This housing covers the mains and control electronics of a laboratory evaporator and carries its operating panel. Quantity: 2,000 a year. Datum in mm: x from the centre plane, y backward, z up from the bench.
- Stands on a deck at z = 28; 3.5 tapping screws come 9.5 through it at (±36, −170) and (±36, 125.5).
- Panel: 2 thick, 137 high, 112 wide at the foot and 66 at the top, facing the user at the front and leaning back.
- Left side: mains inlet 56 × 32 at y = 82, z = 61; USB socket at y = −57, z = 88.
- Right side: 7 mm cable at y = 92, z = 53.
- Inside, a steel chassis holds inlet and cable; its side walls, at x = −63 and x = 42, run from y = 51 to 113 and from z = 36 to 82.
- Rear: wiring enters a column at y = 132 through a notch 50 wide and 17 high.
- A moving hood comes down behind, its front at y = 120, its lower edge to z = 50.
- A 131 mm glass ball comes down to (−127, 0, 178).
- To the right stands a heating bath, fed by the cable; above z = 184 its rim reaches in to x = 52 near y = −8.
- Spills, ethanol; mains inside.

Mains parts inside call for a flame-retardant plastic, and the shape suits a moulding in PC-ABS V0 with 3 mm walls.

The neighbours set the outline. The sides lean in from 144 mm wide at the foot to about 110 mm at the top near y = 0, where the top dips to about 170 mm; this leaves some 7 mm to the glass ball and keeps the top below the bath's rim. The back stays in front of y = 118, more than 2 mm clear of the hood. Behind it only a low tunnel goes on to the column. Its top is at z = 49, just under the hood's lowest edge.

The panel face leans back 20° and has a rebate 1.5 mm deep for the panel. The openings for inlet, cable and wiring are notches open at the bottom, flaring by 3° a side, so they form between core and cavity without slides. Only the panel window and the USB opening need slides. Four 8 mm bosses take the screws.

CAD program (CadQuery, mm):

```python
"""Console."""

from math import radians, tan
import cadquery as cq

DECK = 28
BAY = DECK + 8
CONSOLE_ROWS = [(-180, 208, 42), (-116, 192, 46), (-50, 177, 51), (20, 168, 56), (70, 176, 62), (118, 204, 69)]
CONSOLE_HALF, CONSOLE_FRONT, CONSOLE_BACK, LEAN, WALL = 72, -177, 118, 20, 3
CORNER_R = WALL / 2
SHUT_OFF = 3
CONSOLE_SCREWS = [(x, y) for y in (-170, 125.5) for x in (-36, 36)]
REBATE = 1.5
BOARD_AT = (0, -65, BAY + 45)
USB_Y = 8
CHASSIS_Y = 82
INLET_Z = BAY + 25
GLAND_Y = 92
GLAND_Z = BAY + 17
TUNNEL_H = 17
PANEL = cq.Plane(cq.Location((0, CONSOLE_FRONT, DECK), (90 - LEAN, 0, 0)))


def rod(d, start, end, points, draft=0):
    """Round bosses or holes, d across at their start and narrowing by the draft."""
    length = abs(end - start)
    cone = cq.Solid.makeCone(
        d / 2, d / 2 - length * tan(radians(draft)), length, cq.Vector(0, 0, 0), cq.Vector(0, 0, 1 if end > start else -1)
    )
    return cq.Workplane("XY", origin=(0, 0, start)).pushPoints(points).eachpoint(lambda loc: cone.moved(loc), True)


def console_body(inset):
    sections = []
    for y, high, half in CONSOLE_ROWS:
        foot, top, z = CONSOLE_HALF - inset, half - inset, high - inset
        low, shoulder = DECK - 5, z - 2
        waist, mid = 0.68 * foot + 0.32 * top, (DECK + z) / 2
        section = (
            cq.Sketch()
            .segment((-foot, low), (foot, low))
            .arc((foot, low), (waist, mid), (top, shoulder))
            .arc((top, shoulder), (0, z), (-top, shoulder))
            .arc((-top, shoulder), (-waist, mid), (-foot, low))
            .assemble()
            .vertices(">Y")
            .fillet(8 - inset)
            .reset()
        )
        wire = section.faces().val().outerWire()
        sections.append(wire.moved(cq.Plane.named("XZ", (0, y, 0)).location))

    back = CONSOLE_BACK - 0.5 - inset
    back_plane = cq.Plane(cq.Location((0, back, DECK), (-89.3, 0, 0)))
    body = (
        cq.Workplane(obj=cq.Solid.makeLoft(sections))
        .cut(cq.Workplane(PANEL).workplane(offset=-inset).rect(500, 500).extrude(100))
        .cut(cq.Workplane(back_plane).rect(500, 500).extrude(100))
    )
    body = body.faces("<Y").edges("not <Z").fillet(5 - inset)
    body = body.faces(">Y").edges("not <Z").fillet(CORNER_R)

    # The low tunnel leads the cables under the hood into the column
    tunnel = (
        cq.Workplane("XY", origin=(0, CONSOLE_BACK + 2.5, DECK))
        .placeSketch(cq.Sketch().rect(100 - 2 * inset, 22 - 2 * inset).vertices().fillet(4 - inset))
        .extrude(TUNNEL_H + 4 - inset, taper=1)
    )
    body = body.union(tunnel).cut(cq.Workplane("XY", origin=(0, 0, DECK)).rect(500, 500).extrude(-100))
    return body.edges(
        cq.selectors.BoxSelector((-60, back - 1, DECK + 1), (60, back + 1, DECK + 2 * TUNNEL_H))
    ).fillet(CORNER_R)


def console_notches():
    """Open at the bottom, for the inlet, the bath's cable and the harnesses; the chassis closes the first two from behind."""
    notches = cq.Workplane("XY")
    for half, high, plane, origin, deep in (
        (28, INLET_Z + 19 - DECK, "YZ", (-55, CHASSIS_Y, 0), -25),
        (4, GLAND_Z + 4.5 - DECK, "YZ", (55, GLAND_Y, 0), 25),
        (26, TUNNEL_H, "XZ", (0, CONSOLE_BACK + 8, 0), -25),
    ):
        foot = half + high * tan(radians(SHUT_OFF))
        plan = (
            cq.Sketch()
            .polygon([(-foot, DECK), (foot, DECK), (half, DECK + high), (-half, DECK + high), (-foot, DECK)])
            .vertices(">Y")
            .fillet(3)
        )
        notches.add(cq.Workplane(plane, origin=origin).placeSketch(plan).extrude(deep))
    return notches


def fascia_plan(inset, deep):
    low, high, r = 23 + inset, 160 - inset, 7 - inset
    wire = (
        cq.Workplane(PANEL)
        .workplane(offset=-deep)
        .center(0, 0.3)
        .moveTo(56 - inset, low)
        .threePointArc((47 - inset, 92), (33 - inset, high))
        .lineTo(inset - 33, high)
        .threePointArc((inset - 47, 92), (inset - 56, low))
        .close()
        .val()
    )
    face = cq.Face.makeFromWires(wire)
    return face.fillet2D(r, face.Vertices())


def console_window():
    window = cq.Workplane("XY")
    for inset, deep in ((-0.5, REBATE), (3.5, WALL)):
        window.add(cq.Solid.extrudeLinear(fascia_plan(inset, deep), cq.Vector(0, -110, 0)))
    return window


usb_hole = (
    cq.Workplane("YZ", origin=(-60, BOARD_AT[1] + USB_Y, BOARD_AT[2] + 7))
    .placeSketch(cq.Sketch().rect(18, 16).vertices().fillet(2))
    .extrude(-20)
)

bosses = console_body(WALL / 2).intersect(rod(8, DECK + 40, DECK, CONSOLE_SCREWS, 0.6))

result = (
    console_body(0)
    .cut(console_body(WALL))
    .union(bosses)
    .cut(rod(2.9, DECK, DECK + 11, CONSOLE_SCREWS[:2], 0.6))
    .cut(rod(2.9, DECK, DECK + 18, CONSOLE_SCREWS[2:], 0.6))
    .cut(console_notches())
    .cut(console_window())
    .cut(usb_hole)
)
```
